Changeable gripping tools on a robot's wrist need three air or vacuum lines that can be unplugged by hand, each with a push-in fitting above and a self-sealing coupler below, all with M5 threads 4 mm long and bodies 10 mm in diameter (12 mm at the coupler's sleeve). The part sits on the side of the wrist's body, on a strip 13.5 mm wide with two M4 threads, 13 mm above and 17 mm below the datum; a plate 33 mm above the datum sticks out 20 mm from that side, and the 4 mm hoses must rise past its edge. Lines carry 5 bar or vacuum, a hand may push with 50 N, and 200 are needed a year.

Each line only has to pass straight through, so one M5 thread right through a bar serves both fitting and coupler, with no cross-drilling and no plugs. The bar is 12 mm high, which leaves 4 mm between the two 4 mm threads.

The first port is 26 mm from the body, so its hose passes the overhead plate's edge with 4 mm to spare. The others follow at 13 mm, which leaves 1 mm between the coupler sleeves and still lets each be gripped from the front.

A flange 8 mm thick and 42 mm high spreads the load on the two M4 screws. The whole T is 13.5 mm deep like its seat, so it is milled from 6061 plate in one outline. A 50 N push on the last coupler, 44 mm from the flange, gives 2200 / 324 = 7 MPa at the bar's root. Radii of 3.5 mm in the inner corners suit the cutter.

The part in build123d (millimetres):

```python
"""Air block. Three couplers for the tool's vacuum and grip lines."""

import math
from build123d import *

X = Vector(1, 0, 0)
Z = Vector(0, 0, 1)
CUT = Mode.SUBTRACT


def both(half, middle=0):
    return [middle - half, middle + half]


def row(first, pitch, count):
    return [first + k * pitch for k in range(count)]


def grid(xs, ys, zs):
    """Every point of a pattern; each coordinate is a number or a list."""
    xs, ys, zs = (v if isinstance(v, (list, tuple)) else [v] for v in (xs, ys, zs))
    return [Vector(x, y, z) for x in xs for y in ys for z in zs]


PITCH = {3: 0.5, 4: 0.7, 5: 0.8, 6: 1, 8: 1.25, 10: 1.5, 12: 1.75, 16: 2}
CLEARANCE = {3: 3.4, 4: 4.5, 5: 5.5, 6: 6.6, 8: 9, 10: 11, 12: 13.5, 16: 18}
COUNTERBORE = {4: 7.5, 5: 9.5, 6: 11, 8: 14.5}
BODY_WEB = 13.5
AIR_PORTS = row(26, 13, 3)
AIR_SCREWS = both(15, -2)


def along(plane, at):
    """A base plane moved to that coordinate on its own axis, and the direction of that axis."""
    way = Vector(*(abs(c) for c in plane.z_dir))
    return Plane(way * at, plane.x_dir, plane.z_dir), way


def outline(corners):
    """A closed wire through (u, v) corners; a third number rounds that corner."""
    points, ends = [Vector(*c[:2]) for c in corners], []
    edges = []
    for k, here in enumerate(points):
        radius = corners[k][2] if len(corners[k]) > 2 else 0
        if not radius:
            ends.append((here, here))
            continue
        back, on = (points[k - 1] - here).normalized(), (points[(k + 1) % len(points)] - here).normalized()
        half = math.radians(back.get_angle(on)) / 2
        start, end = (here + way * (radius / math.tan(half)) for way in (back, on))
        edges.append(Edge.make_three_point_arc(start, here + (back + on).normalized() * (radius / math.sin(half) - radius), end))
        ends.append((start, end))
    edges += [Edge.make_line(a[1], b[0]) for a, b in zip(ends, ends[1:] + ends[:1]) if (a[1] - b[0]).length > 1e-6]
    return Wire(edges)


def prism(plane, corners, span, mode=Mode.ADD):
    """Sketch an outline on a base plane, and extrude it over a span of the third axis."""
    start, way = along(plane, min(span))
    with BuildSketch(start) as sketch:
        add(Face(outline(corners)))
    extrude(sketch.sketch, max(span) - min(span), dir=way, mode=mode)


def rods(points, way, diameter, length, mode=Mode.ADD):
    with Locations([Plane(p + way * (length / 2), z_dir=way).location for p in points]):
        Cylinder(diameter / 2, length, mode=mode)


def drill(points, way, diameter, depth):
    rods(points, way, diameter, depth, CUT)


def clear(points, way, screw, depth, sunk=0):
    """Clearance holes, counterbored if the heads are sunk."""
    drill(points, way, CLEARANCE[screw], depth)
    if sunk:
        drill(points, way, COUNTERBORE[screw], sunk)


def tap(points, way, screw, depth, blind=False):
    """Tapped holes at their major diameter; a blind one has its core hole two pitches deeper."""
    drill(points, way, screw, depth)
    if blind:
        drill(points, way, round(screw - PITCH[screw], 1), depth + 2 * PITCH[screw])


end = AIR_PORTS[-1] + 8
with BuildPart() as block:
    prism(Plane.XZ, [(0, -23), (8, -23), (8, -8, 3.5), (end, -8, 2), (end, 4, 2), (8, 4, 3.5), (8, 19), (0, 19)], both(BODY_WEB / 2))
    tap(grid(AIR_PORTS, 0, 4), -Z, 5, 12)
    clear(grid(0, 0, AIR_SCREWS), X, 4, 8)

result = block.part
```
